A glass pane in the side of a clean bench is held between a fixed rim on the inside and four strips on the outside. This is the lower strip.

- It lies on a level, painted steel sill, along the opening's lower edge of 483.6 mm.
- The opening's corner is 78.9 degrees at the front and 90 degrees at the rear. The adjoining strips, as wide as this one, meet it there without a gap.
- The pane's lower edge stands 2 mm above the sill. The strip must lap the glass by at least 6 mm.
- The inner rim is 10 mm wide. The strip must not hide more of the view than that.
- The pane's outer face lies 11.3 mm inside the wall's outer face, and nothing may stand out from the wall.
- Load: hand pressure on the glass from inside during wiping. The pane's weight rests on separate blocks.
- Splashes of cleaning liquid reach it.
- 2,000 a year; no special tools.

Here a plain strip is enough: it only has to keep the glass against its rim. I cut it from flat PVC bar, 10 x 6 mm. PVC is softer than glass and can't chip its edge, it doesn't rust at the sawn ends, and it needs no paint. Stock bar needs only a saw.

The 10 mm side stands upright. It covers the 2 mm gap under the pane and laps the glass by 8 mm, and it hides no more than the inner rim does. The 6 mm thickness leaves the strip 11.3 - 6 = 5.3 mm inside the wall's face.

The ends are mitred at half of each corner: 39.5 degrees at the front and 45 degrees at the rear. Strips of equal width then meet along one line. The long side is 483.6 mm, the full edge of the opening.

It is bedded in sealant on sill and glass, which holds it without screws near the pane and keeps splashes out.

The model, in OpenSCAD:

```openscad
// Sill bead.

$fn = 96;

TUBE = 30;
STAND_H = 555;
Z_STAND = 110;
CABINET_H = 860;
HEAD_H = 375;
SETBACK = 95;
Z_BASE = Z_STAND + STAND_H;
Z_SILL = Z_BASE + TUBE;
Z_TOP = Z_BASE + CABINET_H;
Z_HEAD = Z_TOP - HEAD_H;
LEAN = atan(SETBACK / (Z_HEAD - Z_BASE));
COS = cos(LEAN);
TAN = tan(LEAN);
Y_JAMB = 520;
PANE_FRAME = 10;
BEAD_T = 6;

// The opening between sill, front post, head and jamb, in (y, z) from the sill.
function side_window(inset) =
    let (front = (TUBE + inset) / COS + TUBE * TAN, height = Z_HEAD - Z_SILL - inset)
    [
        [front + inset * TAN, inset],
        [Y_JAMB - inset, inset],
        [Y_JAMB - inset, height],
        [front + height * TAN, height]
    ];

// A bar with its long edge on the x axis and its ends cut at the given angles.
module trapezoid(width, height, left, right) {
    polygon([
        [0, 0],
        [width, 0],
        [width - height / tan(right), height],
        [height / tan(left), height]
    ]);
}

k = 0;

corners = side_window(0);
angles = [90 - LEAN, 90, 90, 90 + LEAN];

linear_extrude(height = BEAD_T)
    trapezoid(norm(corners[(k + 1) % 4] - corners[k]), PANE_FRAME, angles[k] / 2, angles[(k + 1) % 4] / 2);
```
